In a crane control's emergency stop, the stem continues the head's shaft downward and carries a sliding striker, which it must hold up against a spring and turn with the head; 20,000 a year. Measured down from the shaft's end, which has a socket 4.8 mm across and 2 mm deep with a 1.4 mm key across it, the striker's bore of 5.1 mm ends at 11.8 mm in a recess for its support, 8.2 mm across with two flats 6.2 mm apart, and its foot lies at 15.9 mm, on a switch pusher with a notch 6.4 mm wide and 2.8 mm deep; the spring, 5.1 mm inside, stands round the stem. A 2.9 x 25 mm tapping screw with a head 5.5 mm across and 2.4 mm high comes up from below into the shaft, the head moves 2.8 mm down before the striker follows and must not touch the pusher meanwhile, and the springs load the support with up to 21 N.

The striker has to go on from above and then be held from below, so the stem is a tube with a flange at its foot, clamped to the shaft by the screw.

The tube is 4.9 mm across at the flange and runs inside both the spring and the striker's bore. Its draft narrows it to 4.6 mm at the top, which enters the 4.8 mm socket. A 1.5 mm slot in its top takes the shaft's key. Two flats, 6 mm apart on the flange, turn the striker and still support the whole 5.5 mm screw head.

The flange is only 1.1 mm thick. That puts the screw head's underside 11.8 + 1.1 + 2.4 = 15.3 mm down, so after the 2.8 mm of free travel it is still 0.6 mm clear of the notch's floor. A 2 mm flange would make the stem push the switch before the striker moved.

The flange itself has less room, and this sets its thickness. It is 8 mm across, so its ends pass over the edges of the 6.4 mm notch, and after the free travel they are 11.8 + 1.1 + 2.8 = 15.7 mm down, 0.2 mm clear of the pusher's top. A 1.3 mm flange would be level with it, with no clearance.

The load is small for it: 21 N over π x 4.9 x 1.1 = 17 mm² is about 1.2 MPa in shear. Glass-filled nylon keeps the thin tube stiff under the screw.

CAD program (build123d, mm):

```python
"""Stop stem. Screwed to the head's shaft. Its flange holds the striker against the trigger spring, and turns it by two flats.
z points up, and the shaft's end lies at z = 9.4."""

from build123d import *

DRAFT = 0.6
STRIKER_R = 5.3
SHAFT_R, SHAFT_END, KEY_W = 4, 9.4, 1.4
STEM_R, STEM_FLATS, STEM_SEAT, STEM_FLANGE, STEM_TOP = 2.45, 6, -3.5, -2.4, SHAFT_END + 2
CUT, KEEP = Mode.SUBTRACT, Mode.INTERSECT


def drafted(z0, z1, draw, mode=Mode.ADD, angle=DRAFT, plane=Plane.XY):
    """A sketch at height z0, extruded to z1 and narrowing on the way by the draft angle."""
    base = plane.offset(z0)
    with BuildSketch(base) as sketch:
        draw()
    solids = [Solid.extrude(face, base.z_dir * (z1 - z0)) for face in sketch.sketch.faces()]
    if angle:
        solids = [s.draft(s.faces().filter_by(base, reverse=True), base, angle if z1 > z0 else -angle) for s in solids]
    add(solids, mode=mode)


def stem_flange(play=0):
    Circle(SHAFT_R + play)
    Rectangle(2 * STRIKER_R, STEM_FLATS + 2 * play, mode=KEEP)


with BuildPart() as p:
    drafted(STEM_FLANGE, STEM_SEAT, stem_flange)
    drafted(STEM_FLANGE, STEM_TOP, lambda: Circle(STEM_R))
    drafted(STEM_TOP, STEM_SEAT, lambda: Circle(1.5), CUT, -DRAFT)
    drafted(SHAFT_END, STEM_TOP, lambda: Rectangle(KEY_W + 0.1, 2 * SHAFT_R), CUT, -DRAFT)  # slot for the head's key

result = p.part
```
